When someone drags a site device by its cord, this part must keep the pull off the terminals.

Datum: the middle between two mounting bosses, at their downward faces; x toward the cord's entry, y across, z up.

- The bosses, 7.2 mm across, stand at y ±9.5 and take 3.5 mm screws with heads 6.6 mm across.
- Between them a fixed saddle of radius 6.5 mm has its crown at z 2.5. The cord lies along x beneath it.
- Cords are 7 to 13 mm thick, and the part must grip them all.
- The worst pull is 100 N along x.
- Cover bosses, 10.8 mm across, stand at x 4, y ±19 from z −9.5 downward. The part may have to move down past them.
- It is fitted by an electrician with a screwdriver, and mains cores lie close by.
- 80,000 a year.

Gripping 7 mm means closing to less. With the part tight on the bosses, its trough stands 5 mm from the saddle. For a 13 mm cord it opens by 8 mm on its screws.

With friction of 0.3 on two faces, holding 100 N takes about 170 N of grip. Over the 19 mm between the screws, the 5 mm thick middle then sees about 22 MPa. Glass-filled, flame-retardant polyamide carries that, insulates, and can be moulded in many cavities.

The bar is 28 × 9 mm with round ends, which pass the cover bosses even when it is opened wide. The trough has the saddle's 6.5 mm radius. The middle is 7.5 mm deep overall, but the ends are cut back to 4.5 mm. This seats the screw heads higher and avoids thick lumps that would sink. The holes are 3.9 mm.

With the thickest cord the bar hangs on its screws alone, so that case needs a pull test.

The part in FreeCAD (millimetres):

```python
"""Cable clamp."""

import math

import FreeCAD as App
import Part
from FreeCAD import Vector

DRAFT = 0.5
CLEAR_D = 3.9
CLAMP_PITCH = 19
CLAMP_W = 9
CLAMP_T = 4.5
CLAMP_H = 7.5
CORD_R, CORD_BITE = 6.5, 2.5  # the clamp shuts to 5 and opens by 8, for a cord of 7 to 13

notch_y = CLAMP_PITCH / 2 - 3.5
notch = Part.Face(Part.makePolygon([
    Vector(-CLAMP_W, notch_y, -CLAMP_T),
    Vector(-CLAMP_W, notch_y - 4, -CLAMP_T - 4),
    Vector(-CLAMP_W, notch_y + CLAMP_W, -CLAMP_T - 4),
    Vector(-CLAMP_W, notch_y + CLAMP_W, -CLAMP_T),
    Vector(-CLAMP_W, notch_y, -CLAMP_T),
])).extrude(Vector(2 * CLAMP_W, 0, 0))

cord = Part.makeCylinder(
    CORD_R, 2 * CLAMP_W, Vector(-CLAMP_W, 0, CORD_R - CORD_BITE), Vector(1, 0, 0)
)

# drafted slot: a trapezoidal bar with a cone at each end
top_r = CLAMP_W / 2
bottom_r = top_r - CLAMP_H * math.tan(math.radians(2 * DRAFT))
bar = Part.Face(Part.makePolygon([
    Vector(-top_r, -CLAMP_PITCH / 2, 0),
    Vector(top_r, -CLAMP_PITCH / 2, 0),
    Vector(bottom_r, -CLAMP_PITCH / 2, -CLAMP_H),
    Vector(-bottom_r, -CLAMP_PITCH / 2, -CLAMP_H),
    Vector(-top_r, -CLAMP_PITCH / 2, 0),
])).extrude(Vector(0, CLAMP_PITCH, 0))
ends = [
    Part.makeCone(bottom_r, top_r, CLAMP_H, Vector(0, y, -CLAMP_H))
    for y in (-CLAMP_PITCH / 2, CLAMP_PITCH / 2)
]

clamp = bar.multiFuse(ends).removeSplitter()
clamp = clamp.cut(notch)
clamp = clamp.cut(notch.mirror(Vector(0, 0, 0), Vector(0, 1, 0)))
clamp = clamp.cut(cord)
for y in (-CLAMP_PITCH / 2, CLAMP_PITCH / 2):
    clamp = clamp.cut(
        Part.makeCylinder(CLEAR_D / 2, CLAMP_H + 2, Vector(0, y, -CLAMP_H - 1))
    )

result = clamp.removeSplitter()
Part.show(result)
```
